When fitters lay this vacuum drive unit output side down, its round flange should not meet the bench with metal alone. Design the rest that shares the weight with the flange's rim.

It stands on the flange's face, which is zero here, over an M5 thread 10 mm deep at 87 mm from the axis. The flange's flat ends at 94 mm. The output shaft's nose stands 19 mm out at the centre, and the rest should be taller than that. In service a robot arm's link sweeps over it with its underside at 27 mm, and must not touch.

Allow 100 N on the tip, with the unit tilted by up to 15 degrees. It must not mark a bench, and it lives in a load lock's vacuum. One per unit, 300 a year.

Height is boxed in between the 19 mm nose and the link at 27 mm. I choose 25 mm, which leaves the link 2 mm.

One peg of that height does not do the job, though. A bench touching the opposite rim and the near edge of the tip would pass the axis 25 × 94 / 174.5 = 13.5 mm from the flange's face, and the nose stands 19 mm out there, 5.5 mm too far. So the unit comes to rest on nose and rim, metal on the bench, and the peg carries next to nothing. I therefore put three of these pegs on each unit, 120 degrees apart at 87 mm from the axis. It then lies flat on plastic, with the nose 6 mm clear.

The flange has a thread for one of them. I ask its designer for two more, M5 and 10 mm deep, 120 degrees to either side of the first and also 87 mm from the axis. The nearest mounting bolt there is 18 mm from the peg, centre to centre, so its 13 mm head stays over 4 mm clear. The brief counts one rest per unit, so the lead engineer has to agree to three. With one thread only, the unit still lies on its nose.

Acetal is softer than any bench top of metal or stone, takes up little water and turns cleanly from bar. Even at three per unit, 900 a year, a mould would not pay.

The diameter is 14 mm, so the peg's edge just reaches the end of the flange's flat at 94 mm. A 5.5 mm hole takes an M5 screw through the lower 12 mm. The screw is bought with a vent hole along its core; without one, the blind thread under it would trap air and leak it slowly into the vacuum. Above that, a 9.5 mm counterbore sinks the screw's head 8 mm below the tip, so here only plastic meets the bench.

The tip is then a ring of 62 mm² inside its 0.5 mm chamfer. Lying flat, 100 N gives it 1.6 MPa; tilted, the edge will flatten slightly, which does no harm.

The program below draws one peg, and all three are alike.

The part in CadQuery (millimetres):

```python
"""Peg. Three stand on the flange, 120 degrees apart."""

import cadquery as cq

EDGE = 0.5
CLEAR = {3: 3.4, 4: 4.5, 5: 5.5, 6: 6.6}
PEG_D = 14
PEG_L = 25
PEG_BORE_D, PEG_GRIP = 9.5, 12

peg = (
    cq.Workplane("XY")
    .circle(PEG_D / 2)
    .extrude(PEG_L)
    .edges("%CIRCLE")
    .chamfer(EDGE)
    .faces(">Z")
    .workplane(origin=(0, 0, PEG_L))
    .cboreHole(CLEAR[5], PEG_BORE_D, PEG_L - PEG_GRIP)
)

result = peg
```
